Under the nose of a spraying helicopter an 8 mm aluminium tube, 1.5 mm in the wall, runs crosswise and carries a radio antenna near each end. Two clips hang it on the front bulkhead; you're designing the clip.

The bulkhead is 3 mm sheet. The tube's axis runs parallel to it, 8 mm behind its rear face. Directly above the axis, at 10 and 26 mm, the bulkhead has 3.4 mm holes for M3 screws driven from the front. The tube must slide sideways to centre it, and then stay put without turning, since the antennas have to hang straight down.

In a hard landing a clip carries about 7 N. It gets wet with spray. Annual need: 300.

With 7 N to carry, cost decides. The clip is a plain block sawn from 18 × 16 mm flat bar, 41 mm long, in 6061-T6. Every feature it needs is a drilled or tapped hole, so it never has to go on the mill. The 2 mm rounding drawn on its four long edges would send it there: flat bar comes with nearly sharp edges, and tumbling only breaks them. Nothing depends on that rounding, so it must be struck out before the clip is made, and the bar's own edges stay.

The 16 mm depth puts the tube's hole in the middle of the bar, just 8 mm from the bulkhead. The hole is 8.1 mm, so the tube slides through by hand. An M4 set screw from the rear face presses on the tube and stops it from sliding or turning. About 4 mm of metal is left there, which suits a screw 4 mm long.

Two M3 threads, 10 and 26 mm above the tube, take the screws through the bulkhead. Being 16 mm apart, they also keep the clip upright. The block reaches 9 mm below the tube's axis and 6 mm above the upper screw. It is tumbled to take off the saw's edges and anodised black.

The part in CadQuery (millimetres):

```python
"""Bar clip."""

import cadquery as cq

ANTENNA_BAR_Z = 107
ANTENNA_BAR_D = 8
CLIP_SCREW_Z = (117, 133)
CLIP_SIZE = (18, 16, 41)


def bar_block(size, below):
    """A block on the antenna bar, which runs along x through the origin; a set screw holds it from +y."""
    return (
        cq.Workplane("XY", origin=(0, 0, -below))
        .box(*size, centered=(True, True, False))
        .edges("|Z")
        .fillet(2)
        .copyWorkplane(cq.Workplane("YZ"))
        .circle((ANTENNA_BAR_D + 0.1) / 2)
        .cutThruAll()
        .copyWorkplane(cq.Workplane("XZ"))
        .circle(4 / 2)
        .cutBlind(-size[1])
    )


CLIP_BELOW = 9

clip = (
    bar_block(CLIP_SIZE, CLIP_BELOW)
    .copyWorkplane(cq.Workplane("XZ"))
    .pushPoints([(0, z - ANTENNA_BAR_Z) for z in CLIP_SCREW_Z])
    .circle(3 / 2)
    .cutThruAll()
)

result = clip
```
